We need a seal under the removable lid of a robot hull, against dust and splashes.

Take the lid's centre as datum. The lid is 260 x 214 mm with 3 mm corners. It lands on two side frames whose top edges span y = 101 to 107 on each side, and on a flush ledge at each end from x = 118.6 outwards. A 0.6 mm gap separates ledges and frames, and runs on past the lid's ends. The ledges are part of the hull's end covers, which are bedded in soft sealant.

M3 screws pass at x = ±36 and ±108, y = ±104, and at x = ±124, y = 0 and ±52. Each has a spacer, 4.5 mm across and 2 mm high, that sets the gap between lid and seats. The lid comes off for service, so the seal must spring back. Quantity is 20 a year.

A 2 mm gap set by spacers suits soft foam: the screws tighten on metal and the seal gets the same squeeze everywhere. I choose closed-cell foam 3 mm thick, so it closes by a third and doesn't soak up water.

It is one ring, cut flat by laser, with no joints to leak and no tool to pay for. The outline follows the lid. The window is 236 x 196 mm, which leaves 12 mm bands at the ends and 9 mm bands along the sides. The side bands reach 3 mm inside the frames, and the ring covers the gaps where ledges meet frames. Just past the lid's ends it can't reach them, so the covers' sealant must fill the gaps there, or water runs in under the ring.

Fourteen 4.5 mm holes fit round the spacers. Along the sides the foam covers only 0.75 mm of frame on either side of each hole, so those are the seal's weakest points.

CAD program (CadQuery, mm):

```python
"""Deck gasket."""

import cadquery as cq

FRAME_IN = 101  # station of the side frame's inner face
FRAME_T = 6
FRAME_OUT = FRAME_IN + FRAME_T
GASKET_T = 3  # closed-cell foam, drawn free
GASKET_STOP_D = 4.5
DECK_X = 130  # half length
DECK_CORNER = 3
LEDGE_L = 12  # under the deck's end
LEDGE_SCREWS = [(DECK_X - LEDGE_L / 2, z) for z in (-52, 0, 52)]
DECK_SCREWS = (-108, -36, 36, 108)
SHEET_W = 2 * FRAME_OUT
DECK_HOLES = [(x, side * (FRAME_IN + FRAME_T / 2)) for x in DECK_SCREWS for side in (1, -1)] + [(end * x, y) for x, y in LEDGE_SCREWS for end in (1, -1)]

opening = (
    cq.Workplane("XY")
    .rect(2 * (DECK_X - LEDGE_L), 2 * (FRAME_IN - 3))
    .extrude(GASKET_T)
    .edges("|Z")
    .fillet(DECK_CORNER)
)

gasket = (
    cq.Workplane("XY")
    .rect(2 * DECK_X, SHEET_W)
    .extrude(GASKET_T)
    .edges("|Z")
    .fillet(DECK_CORNER)
    .cut(opening)
)

holes = cq.Workplane("XY").pushPoints(DECK_HOLES).circle(GASKET_STOP_D / 2).extrude(GASKET_T)

result = gasket.cut(holes)
```
